Fingers pull on this cover with up to 350 N to close a hand crimping tool. Underneath are two steel plates, 11.3 mm thick overall, that form the moving handle. With the tool shut, measure from its main pivot along an axis that falls 10.5° toward the rear. The plates' tail ends at 188 mm, where it lies between 8 and 18.2 mm above that axis, and each edge spreads by 0.55° toward the front. A 0.6 mm barb stands on the top edge at 136 mm. A link leaves the handle upward, anywhere ahead of 110 mm. The forefinger must not slide forward to the moving link and jaw. The cover has to go on from behind, over the finished pair of plates, and stay on in oil and cold; 50,000 are made a year.

The forefinger settles the outline. Behind a hump on the underside the grip narrows to a neck about 15 mm high. The hump stands some 15 mm lower than the neck, so a finger pulled forward runs against it. From the neck the underside falls gently to the rear for the other fingers, with its edges rounded by 4.5 mm.

The cover is a polypropylene sleeve, injection-moulded round a long core. The grade must be an impact copolymer, as the plain homopolymer turns brittle near 0 °C. The core's 0.55° taper per side is also that of the tail's edges, so the plates seat along them when it is pushed home.

Its top is open ahead of 116.5 mm, which clears the link. A closed bridge of 19.5 mm follows. It springs over the barb, and the barb then catches in an 11 mm window behind it, so the sleeve needs no screw or glue. The side walls are 2.6 mm thick, but the rounding thins their lower edge to about 1.2 mm at the neck. Cooling won't be even: the top wall grows from 1.8 mm at the front of the bridge to over 4 mm at the tail, which sets the cooling time and may show a sink mark.

The model, in FreeCAD:

```python
"""Lower grip.

The origin is the tool's main pivot, with x level toward the rear and y up. The tail's axis lies at LOWER_ANGLE to x.
"""

import FreeCAD as App
import Part
from FreeCAD import Vector
from math import atan2, copysign, cos, degrees, hypot, radians, sin, tan


def polar(r, angle, about=(0, 0)):
    return (about[0] + r * cos(radians(angle)), about[1] + r * sin(radians(angle)))


def heading(a, b):
    return degrees(atan2(b[1] - a[1], b[0] - a[0]))


def turned(angle, corners, about=(0, 0)):
    return [(*polar(hypot(x, y), heading((0, 0), (x, y)) + angle, about), *r) for x, y, *r in corners]


PLATE, GAP = 3, 5.3  # the outer plates and the room between them
FACE = GAP / 2 + PLATE
LOWER_BACK = [(38, -34, 0), (73.3, -28.3, 6), (89, -10, 24), (132, -21.3, 400), (185, -29.4, 100), (207.2, -28, 10), (209, -15.3, 0)]
LOWER_RIM = [(94, 3, 45), (38, -11.3, 11)]
LOWER_BACK_R = 4.5
RIM_R = 1.2
GRIP_WALL = 2.6
GRIP_DRAFT = 1
LOWER_ANGLE = -10.5
LOWER_MOUTH = 116.5
BRIDGE_L = 19.5
CATCH_L = 11
TAIL_END = 188
TAIL_TAPER = 0.55
LOWER_TOP = (18.2, 1)
LOWER_FLOOR = (8, -1)


def tail(edge, x, radius=0, out=0):
    """A corner on a tail's edge, which tapers as the grip's bore does."""
    return (x, edge[0] + edge[1] * ((TAIL_END - x) * tan(radians(TAIL_TAPER)) + out), radius)


LOWER_NECK = turned(LOWER_ANGLE, [tail(LOWER_FLOOR, 86.5, 27)])
LOWER_BORE = [(10, -35.5, 0), (71.5, -25.3, 4), *LOWER_NECK,
              *turned(LOWER_ANGLE, [tail(LOWER_FLOOR, 190, 10), (204, 12, 2), tail(LOWER_TOP, 205.5), tail(LOWER_TOP, LOWER_MOUTH), (LOWER_MOUTH - 3, 24, 0), (15, 25.5, 0)])]


def bend(before, corner, after):
    """The heading back from a corner, and half the signed angle from there to the way on."""
    a, b = heading(corner, before), heading(corner, after)
    return a, ((b - a + 180) % 360 - 180) / 2


def outline(corners, z=0):
    """The edges of a closed outline with rounded corners, begun at a sharp one."""
    start = here = Vector(corners[0][0], corners[0][1], z)
    edges = []
    for before, (x, y, r), after in zip(corners, corners[1:], corners[2:] + corners[:1]):
        if r == 0:
            corner = Vector(x, y, z)
            edges.append(Part.LineSegment(here, corner).toShape())
            here = corner
            continue
        a, half = bend(before, (x, y), after)
        reach = r / tan(radians(abs(half)))
        middle = r / sin(radians(abs(half))) - r
        first, through, last = (
            Vector(*polar(distance, angle, (x, y)), z)
            for distance, angle in ((reach, a), (middle, a + half), (reach, a + 2 * half))
        )
        edges.append(Part.LineSegment(here, first).toShape())
        edges.append(Part.Arc(first, through, last).toShape())
        here = last
    edges.append(Part.LineSegment(here, start).toShape())
    return edges


def inset(corners, d):
    """The corners of a counterclockwise outline with its sides moved in by d."""
    moved = []
    for before, (x, y, r), after in zip(corners[-1:] + corners[:-1], corners, corners[1:] + corners[:1]):
        a, half = bend(before, (x, y), after)
        radius = r + copysign(d, half) if r else 0
        moved.append((*polar(-d / sin(radians(half)), a + half, (x, y)), radius))
    return moved


def drafted(bottom, top):
    """The solid between two parallel outlines, with flat and conical sides."""
    faces = [Part.Face(Part.Wire(bottom)), Part.Face(Part.Wire(top))]
    for low, high in zip(bottom, top):
        a, b = low.valueAt(low.FirstParameter), low.valueAt(low.LastParameter)
        c, d = high.valueAt(high.FirstParameter), high.valueAt(high.LastParameter)
        if isinstance(low.Curve, Part.Circle):
            sweep = degrees(low.LastParameter - low.FirstParameter)
            faces.append(Part.makeLine(a, c).revolve(low.Curve.Center, low.Curve.Axis, sweep))
        else:
            faces.append(Part.Face(Part.makePolygon([a, b, d, c, a])))
    return Part.makeSolid(Part.makeShell(faces))


def beyond_side(angle, wall):
    """The room beyond a grip's side, or its bore's: both narrow toward the tail's end."""
    room = Part.makeBox(600, 600, 20, Vector(-300, -300, 0))
    room.Placement = (
        App.Placement(Vector(0, 0, 0), App.Rotation(Vector(0, 0, 1), angle))
        * App.Placement(Vector(TAIL_END, 0, FACE + 0.05 + wall), App.Rotation(Vector(0, 1, 0), TAIL_TAPER))
    )
    return room


def both_halves(half):
    return half.fuse(half.mirror(Vector(0, 0, 0), Vector(0, 0, 1))).removeSplitter()


def grip_body(back, rim, angle, back_r):
    back_line, rim_line = (
        Part.makePolygon([Vector(c[0], c[1], 0) for c in corners])
        for corners in (back, [back[-1], *rim, back[0]])
    )

    def on_back(edge):
        middle = Part.Vertex(edge.valueAt((edge.FirstParameter + edge.LastParameter) / 2))
        return back_line.distToShape(middle)[0] < rim_line.distToShape(middle)[0]

    corners = back + rim
    height = 2 * FACE
    half = drafted(outline(corners), outline(inset(corners, height * tan(radians(GRIP_DRAFT))), height))
    half = half.cut(beyond_side(angle, GRIP_WALL))
    side = max(half.Faces, key=lambda f: f.CenterOfMass.z)
    half = half.makeFillet(back_r, [e for e in side.Edges if on_back(e)])
    half = half.makeFillet(RIM_R, [e for e in half.Edges if e.CenterOfMass.z > 0.1])
    return both_halves(half)


def grip_bore(corners, angle):
    half = Part.Face(Part.Wire(outline(corners))).extrude(Vector(0, 0, 2 * FACE))
    return both_halves(half.cut(beyond_side(angle, 0)))


def opening(angle, place, out, length, width):
    """A tapered opening from a grip's bore out through its upper or lower edge."""

    def section(height):
        spread = height * tan(radians(GRIP_DRAFT))  # also the corners' radius
        x, y = length / 2 + spread, width / 2 + spread
        return outline([(0, -y, 0), (x, -y, spread), (x, y, spread), (-x, y, spread), (-x, -y, spread)], height)

    # begun a little way out, still inside the bore, where the corners already have a radius
    solid = drafted(section(0.5), section(40))
    solid.Placement = (
        App.Placement(Vector(0, 0, 0), App.Rotation(Vector(0, 0, 1), angle))
        * App.Placement(Vector(*place, 0), App.Rotation(Vector(1, 0, 0), -90 * out))
    )
    return solid


def catch_window(angle, edge, mouth):
    x, y, _ = tail(edge, mouth + BRIDGE_L + CATCH_L / 2, out=-1)
    return opening(angle, (x, y), edge[1], CATCH_L, 2 * FACE + 0.4)


result = (
    grip_body(LOWER_BACK, LOWER_RIM, LOWER_ANGLE, LOWER_BACK_R)
    .cut(grip_bore(LOWER_BORE, LOWER_ANGLE))
    .cut(catch_window(LOWER_ANGLE, LOWER_TOP, LOWER_MOUTH))
    .removeSplitter()
)
Part.show(result)
```
